This piece joins two neighbouring AA cells in series at one end of a toy's battery well. Two go in each toy: 400,000 a year.

Take the well's floor and the middle between the cells as datum. The cells' axes lie 7.4 mm to either side and 7.3 mm above the floor. One cell touches with its plus nub, 5.1 mm across. The other presses through a coil spring, 5.2 mm across, soldered to your piece. Each pushes with about 5 N, and ribs on the end wall back the piece behind both cells.

Between two hooked ribs on that wall there is a slot 7.2 mm wide, 0.4 mm thick and 3 mm high. Below it the floor, 1.8 mm thick, has an opening of 4.1 × 1.2 mm. The piece must stay put when cells are changed. Current is 0.4 A, at most 1 A.

Strip steel 0.3 mm thick slides into the 0.4 mm slot, and a die makes it in one pass of strip at 400,000 a year. Nickel plating keeps the surface conducting and lets the spring be soldered on.

The plate is 22.4 × 7.6 mm, centred on the cells' height, so it reaches past both contact points. At 1 A its 2.3 mm² section carries under 0.5 A/mm². It needn't be springy: the ribs back it, and the coil spring takes up the cells' length.

A 7 mm tab below the plate fits between the hooked ribs. From its foot a 3.3 mm lug passes through the floor and is folded over behind it, 1.8 mm beyond the bend. That locks the contact without a screw. The inner bend radius equals the strip's thickness, which soft DC01 takes.

The model, in CadQuery:

```python
"""Bridge contact, drawn as fitted; its lug is straight until it has passed through the floor.

y is the height over the well's floor, x = 0 the middle between the cells, and z points from the end wall to the cells.
"""

import cadquery as cq

WALL = 1.8
CELL_PITCH = 14.8
CELL_Y = 21
WELL_Y = 13.7
STRIP_T = 0.3
TAB_W = 7
PLATE_W = 7.6
LUG_W = 3.3
LUG_BEND_R = 0.3
BRIDGE_LUG_L = 1.8


def mirrored(half):
    """A symmetric outline from its half at positive x."""
    return [*half, *((-x, y) for x, y in reversed(half))]


PLATE_Y = CELL_Y - WELL_Y
CONTACT_TAB = [(TAB_W / 2 - 0.4, 0), (TAB_W / 2, 0.5), (TAB_W / 2, PLATE_Y - PLATE_W / 2)]
CONTACT_PLATE = [((CELL_PITCH + PLATE_W) / 2, PLATE_Y + up * PLATE_W / 2) for up in (-1, 1)]
BRIDGE_CONTACT = mirrored(CONTACT_TAB + CONTACT_PLATE)

plate = (
    cq.Workplane("XY")
    .polyline(BRIDGE_CONTACT)
    .close()
    .extrude(STRIP_T)
    .edges("|Z")
    .edges("<X or >X")
    .fillet(3)
)

back, tip = -WALL - STRIP_T, -LUG_BEND_R - BRIDGE_LUG_L
lug = (
    cq.Workplane("YZ")
    .moveTo(0.1, 0)
    .lineTo(-WALL + LUG_BEND_R, 0)
    .tangentArcPoint((-WALL, -LUG_BEND_R), relative=False)
    .lineTo(-WALL, tip)
    .lineTo(back, tip)
    .lineTo(back, -LUG_BEND_R)
    .tangentArcPoint((-WALL + LUG_BEND_R, STRIP_T), relative=False)
    .lineTo(0.1, STRIP_T)
    .close()
    .extrude(LUG_W / 2, both=True)
)

result = plate.union(lug)
```
